Each wheel of a pool cleaning robot has an open hub that shows the head of its axle. A cap has to close it.

Heights are along the axle from the wheel's inner face:
- The hub's cup is 25 mm across at its floor, at 22 mm, and slightly wider at its mouth.
- Five catches, 6.8 mm wide and evenly spaced, stand inward to a radius of 12.03 mm. Their undersides are at 24.4 mm.
- The wheel's face round the cup is at 36 mm.
- The axle's head, 18 mm across, ends at 31.8 mm. It stands still while wheel and cap turn.

The line worker pushes the cap in by hand, at any angle, with no tool or adhesive. It lives in chlorinated water and sun. 120,000 are needed a year.

Pushed in by hand at any angle means a snap fit that doesn't care where the catches are. The cap has six spring fingers against five catches, so the slits can never line up with all the catches at once.

It is moulded in ASA, which keeps its colour in the sun. The skirt is about 1.2 mm thick and is slit for 11.5 mm, which makes the fingers long enough to bend. A bead of radius 12.45 passes the catches with 0.42 mm of overlap. Each finger is curved across its width, so its inner edges lie 1.14 mm from the axis it bends about, not half its thickness. At 9.3 mm from the finger's root the overlap strains them by 3 × 1.14 × 0.42 / 9.3² = 1.7%. ASA bears nearly 2% in a snap made only once, so the fingers pass, with little to spare. The bead's upper face is square, so it holds, with 0.2 mm of play under the catch.

The skirt's inside clears the axle's head by at least 1.6 mm, and the face by 3 mm. One finger has a flat in its bead for the gate's stub, which the wheel then hides.

CAD program (CadQuery, mm):

```python
"""Hub cap."""

import cadquery as cq

wheel_w = 38
cap_d = 24
cap_foot = 22
cap_bead = 0.45
cap_bead_z = 24.2
cap_fingers = 6
cap_gate_flat = 0.05


def cap_slits():
    """They part the hub cap's skirt into spring fingers"""
    slit_top = wheel_w - 4.5
    slit = (
        cq.Workplane("XZ")
        .workplane(offset=-cap_d / 2 - 0.8)
        .polyline([(1.9, cap_foot - 1), (1.4, slit_top), (-1.4, slit_top), (-1.9, cap_foot - 1)])
        .close()
        .extrude(0.8 + 2.5)
        .edges("|Y and >Z")
        .fillet(1)
    )
    return [slit.rotate((0, 0, 0), (0, 0, 1), 360 * k / cap_fingers) for k in range(cap_fingers)]


def make_hub_cap():
    r, top = cap_d / 2, wheel_w - 1.6
    bead = [(r, cap_bead_z), (r + cap_bead, cap_bead_z), (r + cap_bead - 0.02, cap_bead_z - 0.6), (r - 0.1, cap_foot)]
    cap = (
        cq.Workplane("XZ")
        .polyline([(0, top), (r - 0.15, top), *bead, (r - 1.1, cap_foot), (r - 1.4, top - 1.6), (0, top - 1.6)])
        .close()
        .revolve(360, (0, 0, 0), (0, 1, 0))
        .faces(">Z")
        .edges()
        .fillet(0.6)
    )
    for slit in cap_slits():
        cap = cap.cut(slit)

    # one finger's bead gives way to the gate's stub
    gate = (
        cq.Workplane("XY")
        .box(1 + cap_gate_flat, 2 * r, cap_bead_z - cap_foot + 1, centered=(False, True, False))
        .translate((r - cap_gate_flat, 0, cap_foot - 1))
    )
    return cap.cut(gate)


result = make_hub_cap()
```
